At the top and bottom of a two-leg transformer core, a yoke carries the flux from one leg to the other, at 60 Hz and 3 V a turn. The legs are laminated, 88 mm wide and 127 mm deep, with a 90 mm window between them and ends cut at 45°; finished coils are lowered over them before the top yoke goes in. Steel channels squeeze the 127 mm depth with bolts that pass outside the core, the unit may stand beside an office and must not hum, 98% efficiency is required at 35% load, and production takes 2,000 yokes a year.

Low loss and low hum both depend on how the flux turns the corners. The yoke is a stack of grain-oriented strips about 0.3 mm thick, sheared to the legs' 88 mm width and stacked to 127 mm. With 96% steel in the stack, flux density is 3 / (4.44 x 60 x 0.0112 x 0.96) = 1.05 T, the same as in the legs.

Each strip is 90 mm long on the window side and 266 mm outside. The 45° ends let the flux follow the grain almost to the joint. Strips are shifted 5 mm one way and then the other, changing every two sheets, so yoke and leg overlap by 10 mm, measured along the strip. Flux can then cross into the next sheet instead of jumping a straight gap through the whole stack.

Separate strips also allow the top yoke to be laced in after the coils. There are no bolt holes to narrow the path. Varnish, baked once the core is closed, bonds the sheets against hum.

The model, in OpenSCAD:

```openscad
// Core yoke.

$fn = 96;

BOTH = [-1, 1];
LEG = 88;
STACK = 127;
WINDOW_W = 90;
CORE_LAP = 10;
PACKETS = 16;
inside = WINDOW_W;

// A stack of mitred strips, its window edge on the z axis. They are staggered, so that leg and yoke lap sheet over sheet at each corner.
// The stagger changes every two sheets; drawn in thicker packets
module limb() {
    rotate([90, 0, 0])
        for (k = [0 : PACKETS - 1])
            translate([0, BOTH[k % 2] * CORE_LAP / 2, STACK * (k / PACKETS - 0.5)])
                linear_extrude(height = STACK / PACKETS)
                    polygon([
                        [0, -inside / 2],
                        [LEG, -inside / 2 - LEG],
                        [LEG, inside / 2 + LEG],
                        [0, inside / 2]
                    ]);
}

limb();
```
